This is the right arm of a transparent tabletop figure, seen from all sides and driven straight from a shoulder motor. From the shoulder's axis, with the arm hanging, a paw of 12.5 by 24 by 25 mm is to be cemented to the arm's front, level with its lower end. The motor's horn is 14 mm across, its outer face 4 mm off the body's wall, with two 1.5 mm pins, 10 mm apart, standing out 4.5 mm. Outside, an M2 screw clamps the arm through a ring 8.8 mm across and 9 mm long. The arm swings 30° back and 90° forward. Friction leaves 0.019 N m of lasting torque to lift arm and paw; stall gives 0.1 N m. A leg below comes as near as 60 mm to the axis. An ear turns on an axis 24.5 mm above the shoulder's; when it lies fully back, its lowest corner is 13 mm above the shoulder's axis and 9 mm behind it. Build rate: five a year.

Length is bounded by the leg below and by the torque. The arm reaches 51 mm below its axis, so the paw's corner sweeps a 55 mm radius and passes the leg. In solid 25 mm acrylic bar, arm and paw weigh about 50 g with their centre 26 mm from the axis. Held level, that takes 0.013 N m of the 0.019 available, so the arm can stay solid and clear instead of being built as a box.

It ends 6 mm above the axis, and so clears the ear by 0.7 mm when both lie fully back. The horn's seat, 14.3 mm wide and 3.5 mm deep, therefore opens through the top, and holds the arm 0.5 mm off the wall. The pins go 4.5 mm into 5 mm deep holes with epoxy, and bear 10 N each at stall. A 9 mm bore takes the ring flush with the outer face. The bar is sawn, milled and polished.

The part in CadQuery (millimetres):

```python
"""Right arm, hanging: x forward, y up, z outward along the shoulder's axis, from the arm's inner face."""

import cadquery as cq

BAR = 25  # square section of the limbs, and depth of the torso
FRONT = 9
REAR = FRONT - BAR
HUB_END = 6  # a limb ends this far beyond its axis
ARM_DROP = 51
HORN_D = 14
HORN_PITCH = 10
SEAT_D = HORN_D + 0.3
SEAT_DEPTH = 3.5
PIN_HOLE, PIN_DEPTH = 1.55, 5
HUB_HOLE = 3
RING_D = 9
RING_T = 9
LEAD_IN = 0.3
ARM = [(REAR, -ARM_DROP), (FRONT, -ARM_DROP), (FRONT, HUB_END), (REAR, HUB_END)]

link = cq.Workplane("XY").polyline(ARM).close().extrude(BAR)

# horn seat
seat = (
    cq.Workplane("XY")
    .center(0, HUB_END)
    .slot2D(2 * HUB_END + SEAT_D, SEAT_D, 90)
    .extrude(SEAT_DEPTH)
)
reach = SEAT_D / 2 + LEAD_IN
link = (
    link.cut(seat)
    .edges(cq.selectors.BoxSelector((-reach, -reach, -0.1), (reach, HUB_END, 0.1)))
    .chamfer(LEAD_IN)
)

# for the horn's pins
pins = (
    cq.Workplane("XY", origin=(0, 0, SEAT_DEPTH))
    .pushPoints([(-HORN_PITCH / 2, 0), (HORN_PITCH / 2, 0)])
    .circle(PIN_HOLE / 2)
    .extrude(PIN_DEPTH)
)
link = link.cut(pins)

link = (
    link.faces(">Z")
    .workplane(origin=(0, 0, BAR))
    .cboreHole(HUB_HOLE, RING_D, RING_T)
    .faces(">Z")
    .edges("%CIRCLE")
    .chamfer(LEAD_IN)
)

result = link
```
